- Carries a 1 kg camera gimbal, or a tether eye, and slides into a dovetail mount on a drone's roof.
- Datum: centre of the plate's underside; it goes in along +y.
- Mount: pocket 98 mm wide at the floor, closed at y = 38.5, flanks leaning in at 60° over 6 mm of height, corners 10 mm in radius.
- An M4 lock screw comes from the right at y = -16, 3 mm up, and its tip reaches x = 44.
- A sprung catch, 4 mm wide, rises on the centre line with its back at y = -38. The plate rides over it.
- Gimbal: four M4 screws from above on a 50 mm square.
- Eye: two M3 screws from below at x = ±28.
- It must lock either way round.
- Loads: 20 N, or 260 N upward through the eye's screws. 20 a year.

Locking either way round means that a half turn must change nothing. So there are two lock notches, one in each side and diagonally opposite, and every other hole is symmetrical.

The plate fills the dovetail's 6 mm height, with 0.2 mm of play on each side. A bevel 1.2 mm high round the lower edge leads it in and keeps its sharp corner out of the pocket's.

Tether load is the worst. Each eye screw pulls 130 N about 18 mm inside the flank, which is 2.3 N m. Each screw sits in a strip 13 mm wide between two windows, and its 6.8 mm countersink leaves 6.2 mm of that. Even if this strip takes the whole load alone, the stress is 2,340 / (6.2 x 6² / 6) = 63 MPa, about a quarter of the alloy's yield strength of 240 MPa. That allows four windows of 34 x 12 mm to save weight. They leave a plain spine 12 mm wide down the middle, so the catch never drops into an opening.

6061-T6 is milled from two sides. The gimbal's M4 threads use the full 6 mm, and the eye's screws are countersunk, because the underside slides.

CAD program (CadQuery, mm):

```python
"""Slide plate."""

from math import radians, tan
import cadquery as cq

M3_CLEAR = 3.4
SINK_D = 6.8
DOVE_W, DOVE_L, DOVE_H, DOVE_R, DOVE_ANGLE, DOVE_PLAY = 98, 77, 6, 10, 60, 0.2
DOVE_LEAN = DOVE_H / tan(radians(DOVE_ANGLE))
LOCK_Y = -16
LOCK_X = 44
LOCK_W = 6
LOCK_R = 1.6
SLIDE_EDGE = 1.2
SLIDE_WINDOW, SLIDE_WINDOW_AT, GIMBAL_PITCH = (34, 12), (23, 12.5), 50  # the gimbal's damped base: 4 x M4 on a 50 square
SLIDE_WINDOWS = [(a * SLIDE_WINDOW_AT[0], b * SLIDE_WINDOW_AT[1]) for a in (-1, 1) for b in (-1, 1)]
GIMBAL_HOLES = [(a * GIMBAL_PITCH / 2, b * GIMBAL_PITCH / 2) for a in (-1, 1) for b in (-1, 1)]
EYE_BOLT = 28


def make_slide_plate():
    """Locks either way round; its plain spine runs over the safety catch."""
    widest = DOVE_PLAY + DOVE_LEAN * SLIDE_EDGE / DOVE_H
    sections = [
        cq.Sketch()
        .rect(DOVE_W - 2 * lean, DOVE_L - 2 * lean)
        .vertices()
        .fillet(DOVE_R - lean)
        .moved(cq.Location((0, 0, z)))
        for z, lean in ((0, widest + SLIDE_EDGE), (SLIDE_EDGE, widest), (DOVE_H, DOVE_PLAY + DOVE_LEAN))
    ]
    locks = (  # the lock screw enters here
        cq.Workplane("XY")
        .pushPoints([(b * (LOCK_X + 5), b * LOCK_Y) for b in (-1, 1)])
        .rect(10, LOCK_W)
        .extrude(DOVE_H)
        .edges("|Z")
        .fillet(LOCK_R)
    )
    return (
        cq.Workplane("XY")
        .placeSketch(*sections)
        .loft(ruled=True)
        .pushPoints(SLIDE_WINDOWS)
        .slot2D(*SLIDE_WINDOW)
        .cutBlind(DOVE_H)
        .cut(locks)
        .pushPoints(GIMBAL_HOLES)
        .circle(2)
        .cutBlind(DOVE_H)
        .faces("<Z")
        .workplane(origin=(0, 0, 0))
        .pushPoints([(-EYE_BOLT, 0), (EYE_BOLT, 0)])
        .cskHole(M3_CLEAR, SINK_D, 90)
    )


result = make_slide_plate()
```
